The front of our pipetting head needs a cover that comes off quickly, since the motor is changed behind it. Heights are from the head's lower edge and x from its middle.

The head is 103 wide and 178 high, and the cover should finish flush with its sides. Behind the cover lie the side covers' flanges, 1.5 thick, from x = ±37.5 outward, and the 1.5 mm ears of an encoder hood, out to ±30.5. Neither has any other hold at the front: the cover must clamp them to the frame. The hood itself, 42 wide and 48 high, comes through at height 54. The frame offers M3 threads at (±43, 158) and (±26, 54).

In storage the head's front stands on this cover's lower edge, with up to 40 N. It is wiped with alcohol. Quantity: 300 a year.

Everything behind this cover lies in one plane, 1.5 mm off the frame, so a flat sheet can clamp both the flanges and the hood's ears. No bends are needed. It is laser-cut from 5052 aluminium and powder coated against wear and alcohol.

At 1.5 mm the sheet is stiff enough to press on the flanges with one screw in each upper corner, and its lower edge carries the 40 N in storage easily. It measures 103 x 178, with 1 mm corner radii so that no sharp point is left.

The hood's opening is 42.6 x 48.6, a gap of 0.3 all round. Its edge covers the ears, so the hood can't come out forwards. Four 3.4 mm holes take M3 screws. The lower two also pass through the ears, so four screws free cover and hood together.

CAD program (build123d, mm):

```python
"""Front cover. It clamps the side covers' flanges and the hood's ears to the front plate. Front and sides are three sheets and not one deep U"""

from build123d import *

def pair(x, y):
    """A place and its mirror image across the head's middle."""
    return [(x, y), (-x, y)]


CLEARANCE = {2.5: 2.9, 3: 3.4, 4: 4.5}
WIDTH, HEIGHT = 103, 178
SHEET = 1.5
THIN_SHEET = 1
SEAM = 0.3
FRONT_SCREWS = pair(43, 158)
HOOD_W = 42
HOOD_L = 48
HOOD_H = 54
HOOD_SCREWS = pair(26, HOOD_H)


def span(x0, x1, y0, y1, r=0, mode=Mode.ADD):
    """A rectangle of a sketch, by its edges."""
    with Locations(((x0 + x1) / 2, (y0 + y1) / 2)):
        if r:
            RectangleRounded(abs(x1 - x0), abs(y1 - y0), r, mode=mode)
        else:
            Rectangle(abs(x1 - x0), abs(y1 - y0), mode=mode)


with BuildPart() as cover:
    with BuildSketch():
        span(-WIDTH / 2, WIDTH / 2, 0, HEIGHT, THIN_SHEET)
        with Locations((0, HOOD_H)):
            Rectangle(HOOD_W + 2 * SEAM, HOOD_L + 2 * SEAM, mode=Mode.SUBTRACT)
        with Locations(FRONT_SCREWS + HOOD_SCREWS):
            Circle(CLEARANCE[3] / 2, mode=Mode.SUBTRACT)
    extrude(amount=SHEET)

result = cover.part
```
